- Closes a drone's battery pack and guides its plug; 100,000 a year.
- Datum: centre of the pack's outer bottom face, z up, mm.
- Tray below: meets at z 5.5, outline 70 × 18, walls 1.0; cemented.
- Well roof above: z 14.2, with a window 9.2 × 8.0 at x 30.
- Sprung clips stand beside the pack at y ±9.8 and need 0.7 inward.
- Cell top at z 11, to be held by two foam pads 6 × 6 × 3 at x −23.8 and 10.2. It warms in use.
- Socket at x 30, loose until closed: flange 7.0 × 4.8, top z 11.4; body 6.0 × 3.6 to z 14.2; nose 4.8 × 2.4 to z 18.0. Two corners are cut as a key.
- The plug's shroud, 6.0 × 3.6 with the same key, comes down round the nose.

Closing the pack should also fix the socket, with no glue on it. A boss, 8.6 × 7.4, slides over the socket and ends on its flange at z 11.4. Above, it runs to z 18.2, so its bore, 0.1 larger all round than the keyed body, also steers the shroud onto the nose. Both mouths are flared.

The rest is an ABS tray with 1.0 walls, ending at z 14.0 under the well's roof. Its sides start 9.0 from the middle and lean inward, which leaves the clips more than the 0.7 they need. The inside is at z 13, so the foam is squeezed from 3 to 2 mm and holds the cell.

Eight slots vent the cell. Posts in the four corners reach 2.0 into the lower tray and place the lid while the cement sets. Core and cavity meet inside the boss, so the mould needs no slides.

The part in build123d (millimetres):

```python
"""Cassette lid."""

import math
from build123d import *

DRAFT = 1.0
RIB_DRAFT = 0.5
WALL = 1.0
LEAD_IN = 0.3  # chamfer at the mouth of a fit and on the end that enters it
PLAY = 0.2
CASE_LENGTH, CASE_WIDTH, CASE_HEIGHT, CASE_SPLIT = 70, 18, 14, 5.5
CASE_SLOT_PITCH, CASE_SLOT_SIZE, CASE_SLOTS = 6.8, (12, 3.8), 9
CASE_POST, CASE_POST_DEPTH = 1.3, 2.0
CASE_WINDOW = (-32.4, -29.2, 6.2, 7.6)  # in two corners of the lid: x, x, y, y
SOCKET_X, SOCKET_BOSS, BOSS_TOP = 30, (8.6, 7.4), 18.2
SOCKET_BODY = (6.0, 3.6, 2.8)
SOCKET_KEY = 1.0
SOCKET_FLANGE, SOCKET_Z = (7.0, 4.8, 1.0), 10.4
CORNERS = {(-1, -1): "front left", (-1, 1): "front right", (1, 1): "rear right", (1, -1): "rear left"}


def level(z):
    return Plane.XY.offset(z)


def on_side(corners, side, end=1):
    return [(end * x, side * y, r) for x, y, r in corners]


def rectangle(x0, x1, y0, y1, radius=0):
    return [(x0, y0, radius), (x1, y0, radius), (x1, y1, radius), (x0, y1, radius)]


def outline(corners, z=0, grow=0):
    """The level face inside rounded corners, moved outward by grow."""
    points = [Vector(c[0], c[1], z) for c in corners]
    radii = [c[2] if len(c) > 2 else 0 for c in corners]
    if sum(a.cross(b).Z for a, b in zip(points, points[1:] + points[:1])) < 0:
        points, radii = points[::-1], radii[::-1]
    bends = []
    for before, point, after, radius in zip(points[-1:] + points, points, points[1:] + points[:1], radii):
        a, b = (point - before).normalized(), (after - point).normalized()
        turn = math.atan2(a.cross(b).Z, a.dot(b))
        point += Vector(a.Y + b.Y, -a.X - b.X) * (grow / (1 + a.dot(b)))
        radius = max(radius + math.copysign(1, turn) * grow, 0) if radius else 0
        run = radius * math.tan(abs(turn) / 2)
        crest = point + (b - a).normalized() * (radius / math.cos(turn / 2) - radius) if radius else None
        bends.append((point - a * run, crest, point + b * run))
    edges = []
    for (start, crest, end), following in zip(bends, bends[1:] + bends[:1]):
        if crest is not None:
            edges.append(Edge.make_three_point_arc(start, crest, end))
        if (following[0] - end).length > 1e-6:
            edges.append(Edge.make_line(end, following[0]))
    return Face(Wire(edges))


def drafted(face, to, draft=DRAFT):
    """A level face extruded to a height. It narrows by the draft on the way, or widens if that is negative."""
    start = face.center().Z
    solid = Solid.extrude(face, (0, 0, to - start))
    sides = [f for f in solid.faces() if abs(f.normal_at().Z) < 0.5]
    return solid.draft(sides, Plane((0, 0, start), z_dir=(0, 0, to - start)), draft)


def case_half(top):
    """A tray of the cassette, from the split line to top, before its slots."""
    plan = rectangle(-CASE_LENGTH / 2, CASE_LENGTH / 2, -CASE_WIDTH / 2, CASE_WIDTH / 2, 0.6)
    floor = top - math.copysign(WALL, top - CASE_SPLIT)
    return drafted(outline(plan, CASE_SPLIT), top).cut(drafted(outline(plan, CASE_SPLIT, -WALL), floor))


def case_slots(count):
    first = -CASE_SLOT_PITCH * (CASE_SLOTS - 1) / 2
    with BuildSketch() as slots:
        with Locations(*[(first + i * CASE_SLOT_PITCH, 0) for i in range(count)]):
            SlotOverall(*CASE_SLOT_SIZE, rotation=90)
    return slots.sketch


def keyed(size, z, grow=0):
    """The outline of the battery plug or socket, with its two cut corners."""
    x, y = size[0] / 2, size[1] / 2
    key = SOCKET_KEY * size[1] / SOCKET_BODY[1]
    return outline([(-x, -y), (x, -y), (x, y - key), (x - key, y), (key - x, y), (-x, y - key)], z, grow)


inside = (CASE_LENGTH / 2 - WALL, CASE_WIDTH / 2 - WALL)
with BuildPart() as lid:
    add(case_half(CASE_HEIGHT))
    extrude(level(CASE_HEIGHT) * case_slots(CASE_SLOTS - 1), amount=-WALL, mode=Mode.SUBTRACT)

    # Corner posts that find the base
    for end, side in CORNERS:
        post = rectangle(inside[0] - CASE_POST, inside[0] + 0.3, inside[1] - CASE_POST, inside[1] + 0.3)
        add(drafted(outline(on_side(post, side, end), CASE_SPLIT), CASE_HEIGHT - WALL / 2, -RIB_DRAFT))
        tip = rectangle(inside[0] - CASE_POST + 0.1, inside[0] - PLAY / 2, inside[1] - CASE_POST + 0.1, inside[1] - PLAY / 2)
        extrude(outline(on_side(tip, side, end), CASE_SPLIT), amount=-CASE_POST_DEPTH)
    chamfer(lid.edges().group_by(Axis.Z)[0], LEAD_IN)

    with BuildSketch(level(CASE_HEIGHT)):
        add([outline(on_side(rectangle(*CASE_WINDOW, 0.3), side)) for side in (1, -1)])
    extrude(amount=-WALL, mode=Mode.SUBTRACT)

    # The boss slides over the socket, holds its flange down and guides the plug
    flange = SOCKET_Z + SOCKET_FLANGE[2]
    boss = rectangle(SOCKET_X - SOCKET_BOSS[0] / 2, SOCKET_X + SOCKET_BOSS[0] / 2, -SOCKET_BOSS[1] / 2, SOCKET_BOSS[1] / 2, 0.6)
    add([drafted(outline(boss, CASE_HEIGHT - WALL / 2), z) for z in (flange, BOSS_TOP)])
    with Locations((SOCKET_X, 0)):
        add(Solid.extrude(keyed(SOCKET_BODY, flange, PLAY / 2), (0, 0, BOSS_TOP)), mode=Mode.SUBTRACT)
        add(drafted(keyed(SOCKET_BODY, BOSS_TOP - 0.8, PLAY / 2), BOSS_TOP, -30), mode=Mode.SUBTRACT)
        add(drafted(keyed(SOCKET_BODY, flange + 0.5, PLAY / 2), flange, -25), mode=Mode.SUBTRACT)

result = lid.part
```
